Four cables, two of 9 mm and two of 6, must get from a conduit clamp to the shoulder axis without touching the swinging arm. Coordinates are in mm: z up the base axis from the mounting face, x to the rear, y sideways.

- Start: (165, −41, 394.8), heading +y. The clamp grips 20 mm, inside a conduit of 30 mm bore.
- End: on the shoulder axis (x = 0, z = 480), heading −y, through a 28 mm hole in a cover at y = 166.8 and 12 mm beyond it. The cover turns round your part.
- A bracket face at y = 219.3, near x = 63 and z = 402, can steady it.
- Bought parts go with it: a saddle clamp that holds it on that face, a rubber sleeve between it and the conduit, a V-ring on it whose lip seals against the cover, and a push-in bush in each end, 20.2 mm inside, that keeps the cables off the cut edge.
- The arm swings in the plane y = 90, 114 mm across. At its lowest it slopes down 29.5° behind the shoulder. An air line, strapped along it from 227 mm out, then reaches 13 mm below it, strap included.
- All this turns over a fixed base: a post out to radius 145, 321 high, and a box 272 high.

Coolant and swarf fall here. 300 a year.

The way leads down, under the arm, up again and into the shoulder, and must hold its shape within about 6 mm of the arm's side. A flexible conduit would sag, so I use a rigid steel tube, painted against coolant.

It is 25.4 mm across with a 1.5 mm wall. The 22.4 mm bore takes the four cables, which lie in a circle of about 20, and the outside leaves 1.3 mm all round in the cover's hole.

Four bends join five straights, all with a radius of 38.1 mm, so one former makes them. The lowest corner is at x = 165, y = 33. There the tube clears the post by about 10 mm, and the box below by about as much, yet stays under the arm. The next leg rises to y = 232, beyond the arm, and the one after it lies on the bracket's face. The last straight runs exactly on the shoulder axis, so the cover turns round it without rubbing.

One gap is too small as the air line now runs, straight under the arm: at the arm's lowest its strap clears the tube by only about 1 mm, and the line just before the strap by about 0.2; a bent tube can be out by more. The tube can't go down by enough, with only about 10 mm between it and the box. So before the tube is made, I ask the air line's designer to turn the lower strap and the line in it 45° round the arm, toward +y. That leaves about 10 mm under the arm, and the tube keeps its shape.

CAD program (OpenSCAD, mm):

```openscad
// Shoulder duct. Bent steel tube, in the turret's frame

$fn = 96;

SHOULDER_Z = 480;
ARM_Y = 90;
PLATE = 4.76;
CONDUIT_AT = [24, -86];
CONDUIT_PAD_Z = 367;
DUCT_D = 25.4;
DUCT_WALL = 1.5;
DUCT_BEND = 38.1;
DUCT_SUNK = 12;
// its corners: it passes 10 under the arm's own tube, and 10 clear of the base and its post
DUCT_TURN_Y = 10;
DUCT_LOW = [33, 287];
DUCT_REAR = [116, 232, 336];
FITTING_RISE = 23;
CONDUIT_BEND = 45;
CLAMP_X = 141;
ROOT_BACK = 72;
BEND_STEPS = 32;

DUCT_START = [
    CONDUIT_AT[0] + CLAMP_X,
    CONDUIT_AT[1] + CONDUIT_BEND,
    CONDUIT_PAD_Z + PLATE + FITTING_RISE
];
DUCT_AXLE = [0, DUCT_REAR[1], SHOULDER_Z];
DUCT_CORNERS = [
    DUCT_START,
    [DUCT_START[0], DUCT_TURN_Y, DUCT_START[2]],
    [DUCT_START[0], DUCT_LOW[0], DUCT_LOW[1]],
    DUCT_REAR,
    DUCT_AXLE,
    [0, ARM_Y + ROOT_BACK + PLATE - DUCT_SUNK, SHOULDER_Z]
];

function unit(v) = v / norm(v);

// v turned by angle a about the unit vector k
function turn(v, k, a) =
    v * cos(a) + cross(k, v) * sin(a) + k * (k * v) * (1 - cos(a));

// Direction of the straight that leaves corner i, and the axis and angle of the bend there
function dir(p, i) = unit(p[i + 1] - p[i]);
function bend_axis(p, i) = unit(cross(dir(p, i - 1), dir(p, i)));
function bend_angle(p, i) = acos(dir(p, i - 1) * dir(p, i));

// Sideways direction of the section, carried along the path without twist
function side(p, i) =
    i == 0 ? [1, 0, 0] : turn(side(p, i - 1), bend_axis(p, i), bend_angle(p, i));

// Stations round the bend at corner i: [centre, direction, side]
function bend(p, i, r) =
    let (
        d = dir(p, i - 1),
        u = side(p, i - 1),
        k = bend_axis(p, i),
        a = bend_angle(p, i),
        c = p[i] - d * r * tan(a / 2) + cross(k, d) * r
    )
    [for (s = [0 : BEND_STEPS])
        let (t = a * s / BEND_STEPS, e = turn(d, k, t))
        [c - cross(k, e) * r, e, turn(u, k, t)]];

function ring(s, r, n) =
    let (v = cross(s[1], s[2]))
    [for (i = [0 : n - 1]) s[0] + r * (cos(360 * i / n) * s[2] + sin(360 * i / n) * v)];

module bent_tube(p, d, wall, r) {
    n = $fn;
    last = len(p) - 1;
    stations = concat(
        [[p[0], dir(p, 0), side(p, 0)]],
        [for (i = [1 : last - 1]) each bend(p, i, r)],
        [[p[last], dir(p, last - 1), side(p, last - 1)]]
    );
    m = len(stations);
    end = (m - 1) * 2 * n;

    // each station holds its outer ring, then its inner ring
    points = [for (s = stations) each concat(ring(s, d / 2, n), ring(s, d / 2 - wall, n))];

    outside = [for (j = [0 : m - 2], i = [0 : n - 1])
        let (a = j * 2 * n + i, b = j * 2 * n + (i + 1) % n)
        each [[a, a + 2 * n, b + 2 * n], [a, b + 2 * n, b]]];
    bore = [for (j = [0 : m - 2], i = [0 : n - 1])
        let (a = j * 2 * n + n + i, b = j * 2 * n + n + (i + 1) % n)
        each [[a, b, b + 2 * n], [a, b + 2 * n, a + 2 * n]]];
    ends = [for (i = [0 : n - 1])
        let (k = (i + 1) % n)
        each [[i, k, k + n, i + n], [end + i, end + i + n, end + k + n, end + k]]];

    polyhedron(points = points, faces = concat(outside, bore, ends), convexity = 10);
}

bent_tube(DUCT_CORNERS, DUCT_D, DUCT_WALL, DUCT_BEND);
```
